The two front wing panels of a drone plug onto this piece, which runs through the fuselage and carries their bending.

Datum: point O on the centre line, where the two panels' spar axes meet; mm.
- From O each spar axis runs outwards, 20.5° forward and 1° down.
- Each panel begins 261 from O along its axis, with a bore of 25.4 that is free for 600. It slides on and off by hand.
- The fuselage holds the piece about 177 from O on each side, in bonded bores of 25.36 along the same axes.
- A deck lies 22 above O.
- Bending moment where the panel begins: 250 N m. Another pin takes the twist.
- An M4 screw in each panel presses on the piece from above to lock it.
- Outdoors, rain. 40 a year.

The bores fix the outside at 25 mm, so wall and material have to carry the 250 N m. A 2 mm wall gives a section modulus of 770 mm³ and 325 MPa. Hardened 42CrMo4 bears that more than twice over. Aluminium 7075 would also hold, but it would bend three times as far and dent under the lock screw. The piece is therefore drawn steel tube, left undrilled and zinc-plated against rain.

One continuous tube carries the moment from panel to panel, but only its rolling part, 250 × cos 20.5° = 234 N m, balances in the middle. As the arms run forward, 250 × sin 20.5° = 88 N m from each side is left as pitch. The fuselage therefore takes the lift and 175 N m nose-up, and what holds the piece there must be sized for both. It is rolled to a radius of 400 mm at the middle. That bend ends about 149 mm from O, so both the bonded bores and the panels sit on straight tube.

Each arm reaches 260 mm into its panel. If the pressure falls off evenly along it, the moment becomes a pair of forces of about 1.4 kN.

The model, in build123d:

```python
"""Front main joiner, drawn where it sits in the drone: x forward, y to the left, z up. The brief's point O lies at (2378.2, 0, 473.4)."""

import math
from typing import NamedTuple
from build123d import *

class Wing(NamedTuple):
    name: str
    surface: str
    origin: tuple  # a point of the chord plane on the centre line
    incidence: float
    dihedral: float
    sweep: float  # of spar, hinge line and trailing edge, forward
    edge_x: float  # the trailing edge at the boom
    seam: float  # where the panel meets the root fairing
    passage: tuple  # in the fuselage's side, under the fairing: x, z, length, height
    flap: tuple  # elevator or aileron: its start along the spar, its length, its half thickness
    joiner_wall: float  # of the main joiner
    spar_end: float  # along the spar
    blade_end: float  # of the flat spar that carries on from the tube
    tip_rib: float  # along the spar
    web: tuple  # beside the flat spar, from y to y
    inner_webs: tuple  # beside the tube, where they keep the skins from buckling: name, and place ahead of the spar
    inner_span: tuple  # of those, along the spar
    slot: tuple  # for cables, in the ribs: length, height
    boom_face: float  # height of the boom's seat over the spar
    boom_step: float  # where the boom steps onto it, ahead of the spar
    boom_screws: tuple  # ahead of the spar
    rows: tuple  # y, leading edge, trailing edge, height above and depth below the chord plane


BOOM_Y = 1040
FRONT = Wing("Front", "elevator", (2500, 0, 479), 4.5, -2.8, 20.5, 2580, 245, (2400, 470, 290, 60), (478, 522, 10.7), 2, 1135, 1580, 1700, (1050, 1605),
             (("spar", 16.1), ("aft", -45)), (510, 1080), (26, 17), 27, -241, (-60, -159), (
    (100, 2674, 1800, 112, 49), (170, 2651, 1895, 92, 40), (245, 2636, 2020, 68, 32), (320, 2628, 2165, 50, 24), (400, 2641, 2290, 36, 21), (480, 2660, 2371, 29, 19),
    (1660, 2992, 2812, 18, 12.5), (1700, 2985, 2827, 15, 10), (1735, 2952, 2839, 10, 6.5), (1758, 2902, 2847, 4.5, 3), (1768, 2865, 2851, 1, 0.9)))
SPAR_AHEAD, SPAR_Z = 175, 4  # from the trailing edge and the chord plane
JOINER_BEND = 400  # rolled


class Tube(NamedTuple):
    behind: float  # the spar
    joiner: float  # diameter
    sleeve: float  # outside diameter of the tube in the wing
    reach: float  # of the joiner, past the seam


MAIN_TUBE = Tube(0, 25, 30, 260)
PIN_WALL = 3
LOCK_OUT = 17


def at(place, x=0, y=0, z=0):
    return (place * Pos(x, y, z)).position


def way(place, x=0, y=0, z=0):
    return (at(place, x, y, z) - place.position).normalized()


def sided(v, side):
    v = Vector(v)
    return Vector(v.X, side * v.Y, v.Z)


def wing_frame(wing):
    return Pos(wing.origin) * Rot(X=wing.dihedral) * Rot(Y=-wing.incidence) * Pos(X=-wing.origin[0])


def spar_x(wing, y, behind=0):
    return wing.edge_x + (SPAR_AHEAD - behind) / math.cos(math.radians(wing.sweep)) + (y - BOOM_Y) * math.tan(math.radians(wing.sweep))


def root_frame(wing, tube):
    """In the wing's frame: where a tube's axis crosses the root seam."""
    return Pos(spar_x(wing, wing.seam, tube.behind), wing.seam, SPAR_Z) * Rot(Z=-wing.sweep)


class Bore(NamedTuple):
    at: Vector  # its mouth
    along: Vector
    d: float
    depth: float
    tapped: bool = False


def bore(place, d, depth, tapped=False):
    """A hole that goes in at a place, against its z."""
    return Bore(place.position, way(place, z=-1), d, depth, tapped)


def drill(bores):
    return [Solid.make_cylinder(b.d / 2, b.depth, Plane(b.at, z_dir=b.along)) for b in bores]


def joiner_ends(wing, tube):
    """The joiner's apex on the centre line, and the tip of its left arm."""
    root = wing_frame(wing) * root_frame(wing, tube)
    along = way(root, y=1)
    return root.position - along * (root.position.Y / along.Y), at(root, y=tube.reach)


def joiner_wall(wing, tube):
    return wing.joiner_wall if tube is MAIN_TUBE else PIN_WALL


def joiner_bores(wing, tube):
    if tube is MAIN_TUBE:
        return []
    b = bore(wing_frame(wing) * root_frame(wing, tube) * Pos(0, LOCK_OUT, tube.joiner / 2), 4, tube.joiner, True)
    return [b, b._replace(at=sided(b.at, -1), along=sided(b.along, -1))]


wing = FRONT
tube = MAIN_TUBE

apex, tip = joiner_ends(wing, tube)
with BuildPart() as joiner:
    with BuildLine() as axis:
        FilletPolyline(tip, apex, (tip.X, -tip.Y, tip.Z), radius=JOINER_BEND)
    with BuildSketch(Plane(tip, z_dir=apex - tip)):
        Circle(tube.joiner / 2)
        Circle(tube.joiner / 2 - joiner_wall(wing, tube), mode=Mode.SUBTRACT)
    sweep(path=axis.wire())
    for hole in drill(joiner_bores(wing, tube)):
        add(hole, mode=Mode.SUBTRACT)

result = joiner.part
```
